This part carries one camera on the floor of a welded 6061 frame and sets its toe-in. Design the right-hand one; the left is its mirror image. Coordinates are from the frame's middle, x right, y back.

Your underside lies on the base bar, y 29.9 to 106.1. The front pipe (axis y -258.3) and side pipe (axis x 588.3) are 42.4 mm across, with axes 12.7 mm below that level.

The camera stands in two blocks. The front one turns on an 8 mm pin at (445.7, -124.0); the rear one is 130 mm behind it along the camera. Each has M8 threads 55 mm either side of the camera's line, reached from below. The rear block also takes an 8 mm shoulder screw, 28 mm inboard. The nose points inward by 5 to 10°, and a removed camera must return to either end setting exactly. An anode hangs underneath at (457, -60) on an M5 screw. Sea water; twelve a year, both hands.

Clamp bolts can hold an angle but cannot find it again, so the plate has both slots and index holes. Four curved slots, 9 mm wide and 5° long about the pivot, let the M8 bolts follow the turn. Two 8 mm holes take the shoulder screw at 5 and 10°. They lie 11.6 mm apart, which leaves 3.6 mm of metal between them. They and the 8.05 mm pivot hole are reamed after welding, since the heat would move them.

I laser-cut it from 6 mm 6061-T6, which welds to the frame. Its outer edge lies along the side pipe and its back on the bar. Only a 40 mm toe runs on to the front pipe; the rest stops at y -200.

Hands meet these edges, so outline and slots are chamfered 0.4 mm. The plate reaches out to x 571.6 and y -241.6, where the chamfered edge touches the pipes. Both faces are chamfered and the M5 thread goes right through, so the same part turned over is the left-hand one.

The part in CadQuery (millimetres):

```python
"""Camera plate. The right-hand plate; turned over, it is the left one. Its curved slots give the toe-in, and an index hole at each end holds it."""

import math
import cadquery as cq

CAGE_WIDTH, CAGE_DEPTH = 1219, 559
PIPE_D = 42.4
HALF_X, HALF_Y = ((size - PIPE_D) / 2 for size in (CAGE_WIDTH, CAGE_DEPTH))
EDGE_BREAK = 0.4
BAR_W = 76.2
BAR_H = 25.4
BAR_Y = 68
DECK_T = 6
DECK_BACK = BAR_Y + BAR_W / 2
BEARER_W = 40
PLATE_FLANK = math.sqrt((PIPE_D / 2) ** 2 - (BAR_H / 2 + EDGE_BREAK) ** 2)  # where a camera plate's chamfered edge meets a pipe
PLATE_IN, PLATE_OUT, PLATE_FRONT, PLATE_TOE, PLATE_R = 360, HALF_X - PLATE_FLANK, -200, PLATE_FLANK - HALF_Y, 6
CAMERA_BASE, CAMERA_Y, TOE_IN, TOE_RANGE = 914, -60, 10, 5
BLOCK_SPAN = 130
BLOCK_SCREW_X = 55
PIVOT_D = 8
INDEX_X = 28
INDEX_D = 8
ZINC_THREAD = 5
CLEARANCE = {3: 3.4, 4: 4.5, 5: 5.5, 6: 6.6, 8: 9, 10: 11}


def polar(radius, angle):
    return cq.Vector(radius * math.cos(math.radians(angle)), radius * math.sin(math.radians(angle)), 0)


def arc_slot(center, radius, start, sweep, width):
    """A curved slot's cutter, with round ends centred on the arc's ends."""
    inner, outer = radius - width / 2, radius + width / 2
    middle, end = start + sweep / 2, start + sweep
    first = center + polar(inner, start)
    return (
        cq.Workplane("XY")
        .moveTo(first.x, first.y)
        .threePointArc(center + polar(inner, middle), center + polar(inner, end))
        .threePointArc(center + polar(radius, end) + polar(width / 2, end + 90), center + polar(outer, end))
        .threePointArc(center + polar(outer, middle), center + polar(outer, start))
        .threePointArc(center + polar(radius, start) + polar(width / 2, start - 90), first)
        .close()
        .extrude(DECK_T)
    )


CAMERA_PIVOT = cq.Vector(CAMERA_BASE / 2, CAMERA_Y, 0) + polar(BLOCK_SPAN / 2, -90 - TOE_IN)
INDEX_ANGLE = math.degrees(math.atan2(BLOCK_SPAN, -INDEX_X))
INDEX_PLACES = [CAMERA_PIVOT + polar(math.hypot(INDEX_X, BLOCK_SPAN), INDEX_ANGLE + turn - TOE_IN) for turn in (0, TOE_RANGE)]

outline = [(PLATE_IN, PLATE_TOE), (PLATE_IN + BEARER_W, PLATE_TOE), (PLATE_IN + BEARER_W, PLATE_FRONT),
           (PLATE_OUT, PLATE_FRONT), (PLATE_OUT, DECK_BACK), (PLATE_IN, DECK_BACK)]
plate = cq.Workplane("XY").polyline(outline).close().extrude(DECK_T)
for x, y in ((PLATE_IN + BEARER_W, PLATE_FRONT), (PLATE_IN, DECK_BACK)):
    plate = plate.edges(cq.selectors.NearestToPointSelector((x, y, DECK_T / 2))).fillet(PLATE_R)

for x in (-BLOCK_SCREW_X, BLOCK_SCREW_X):
    for y in (0, BLOCK_SPAN):
        start = math.degrees(math.atan2(y, x)) - TOE_IN
        plate = plate.cut(arc_slot(CAMERA_PIVOT, math.hypot(x, y), start, TOE_RANGE, CLEARANCE[8]))

plate = plate.faces("|Z").edges().chamfer(EDGE_BREAK)

for places, diameter in (
    ([CAMERA_PIVOT], PIVOT_D + 0.05),
    (INDEX_PLACES, INDEX_D),
    ([cq.Vector(CAMERA_BASE / 2, CAMERA_Y, 0)], ZINC_THREAD),  # for a zinc
):
    plate = plate.faces(">Z").workplane(origin=(0, 0, DECK_T)).pushPoints(places).hole(diameter)

result = plate
```
